- Sits on the front end of one stator tooth; a coil is wound tightly over it. Twelve in each motor, 1,200,000 a year.
- Datum: the core's end face; radii from the motor's axis, in mm.
- Tooth: 2.8 wide, from radius 12.7 to 15.7. The core's bore is at radius 12, and the rotor turns inside it.
- The core has a 1.0 hole at radius 16.3. At radius 14.2 a dimple, 1.2 across, stands 0.25 proud.
- Film liners on both flanks of the tooth stand 1.5 out of the core and need backing there.
- Coil: 68 turns of 0.27 wire, 1.8 thick over the end and 6.4 wide. It must not spill towards the rotor or the frame.
- The frame's bore is at radius 17.6. In front of the core 4.2 is free up to radius 16.6, but only 1.2 from there to the frame, where the flange's spigot reaches in.
- The wire is class 155, and the winding is potted later.

The wire's tension and the winding's heat point to a stiff, heat-resistant plastic: PBT with 30 % glass, injection-moulded and parted at the face on the core.

A bridge as wide as the tooth, 2.8 mm, stands 1.5 mm high and backs the liners where they leave the core. Its upper edges are rounded by 0.4 mm, so the wire doesn't bend over a corner. With 1.8 mm of coil on top, the winding reaches 3.3 mm. The cheeks on both sides are 3.4 mm high, which holds it on top. The coil is 6.4 mm wide, so both cheeks are 6.5 mm wide where they face it. At 5.8 mm, its outermost turns would stand 0.3 mm past the cheeks on each flank and could slip off towards the rotor or the frame. The inner cheek narrows to 5.95 mm at the bore, which leaves 0.27 mm to the next tooth's cheek; with straight sides the two would overlap there. The inner one follows the core's bore and so stays clear of the rotor.

A peg of 1.02 mm presses into the core's hole and holds the piece until it is wound. The pocket for the dimple is blind, 0.35 mm deep, so the bridge stays closed under the wire. The gate is at the foot, which ends 0.5 mm from the frame.

The model, in build123d:

```python
"""Tooth insulator."""

from build123d import *

FINE_DRAFT = 0.6
STATOR_D, STATOR_BORE = 36.06, 24  # the frame is shrunk on at 180 C, and presses the twelve joints shut
TOOTH_W = 2.8
SHOE_AT = 12.7
YOKE_AT = 15.7
DIMPLE_D, DIMPLE_H, DIMPLE_AT = 1.2, 0.25, 14.2
DOWEL_D, DOWEL_L, DOWEL_AT = 1, 1.4, 16.3
LINER_LAP = 1.5  # the liners stand out of the core by this much, and lie on the flanks of the insulators' bridges
BOBBIN_WALL = 0.8
BOBBIN_H = 3.4
BOBBIN_W = 6.5  # where the cheeks face the coil, which is 6.4 wide
BASE = (Align.CENTER, Align.CENTER, Align.MIN)
TOP = (Align.CENTER, Align.CENTER, Align.MAX)


def drafted(outline, start, end, angle, plane=Plane.XY):
    """The outline at height start, extruded to height end, its walls leaning in by the draft angle."""
    way = 1 if end > start else -1
    with BuildPart() as prism:
        extrude(Pos(0, 0, start) * outline, abs(end - start), dir=(0, 0, way))
        walls = prism.faces().filter_by(lambda face: abs(face.normal_at().Z) < 0.5)
        draft(walls, Plane(origin=(0, 0, start), z_dir=(0, 0, way)), angle)
    return prism.part.moved(plane.location)


def disc(diameter, at=(0, 0)):
    with BuildSketch() as outline:
        with Locations(at):
            Circle(diameter / 2)
    return outline.sketch


def pad(size, radius, at=(0, 0), grow=0):
    with BuildSketch() as outline:
        with Locations(at):
            RectangleRounded(size[0] + 2 * grow, size[1] + 2 * grow, radius + grow)
    return outline.sketch


def cheek_plans(wall=BOBBIN_WALL):
    """Of an insulator's inner cheek, which follows the bore, and of its outer cheek, which is so thick."""
    with BuildSketch() as plans:
        Circle(YOKE_AT + wall)
        Circle(STATOR_BORE / 2, mode=Mode.SUBTRACT)
        # the sides of the inner cheek run towards the axis, clear of the next tooth's cheek
        Polygon((0, 0), (SHOE_AT, -BOBBIN_W / 2), (STATOR_D / 2, -BOBBIN_W / 2), (STATOR_D / 2, BOBBIN_W / 2), (SHOE_AT, BOBBIN_W / 2),
                align=None, mode=Mode.INTERSECT)
        with Locations((SHOE_AT, 0)):
            Rectangle(YOKE_AT - SHOE_AT, STATOR_D, align=(Align.MIN, Align.CENTER), mode=Mode.SUBTRACT)
    return plans.faces().sort_by(Axis.X)


def insulator_foot():
    return pad((1.2, 2.2), 0.4, (DOWEL_AT + 0.2, 0))


def dimple_relief():
    """Blind, so that the bridge stays closed under the wire."""
    return extrude(disc(DIMPLE_D + 0.2, (DIMPLE_AT, 0)), DIMPLE_H + 0.1, mode=Mode.PRIVATE)


def insulator_bridge():
    """What the coil is wound over, on the end of a tooth; and the foot with the peg for the core."""
    with BuildPart() as bridge:
        with Locations(((SHOE_AT + YOKE_AT) / 2, 0)):
            Box(YOKE_AT - SHOE_AT + 0.2, TOOTH_W, LINER_LAP, align=BASE)
        fillet(bridge.edges().filter_by(Axis.X).group_by(Axis.Z)[-1], 0.4)
        extrude(insulator_foot(), BOBBIN_WALL)
        add(dimple_relief(), mode=Mode.SUBTRACT)
        with Locations((DOWEL_AT, 0)):
            Cylinder(DOWEL_D / 2 + 0.01, DOWEL_L, align=TOP)
        chamfer(bridge.edges().group_by(Axis.Z)[0], 0.15)
    return bridge.part


with BuildPart() as insulator:
    add(insulator_bridge())
    add([drafted(plan, 0, BOBBIN_H, FINE_DRAFT) for plan in cheek_plans()])

result = insulator.part
```
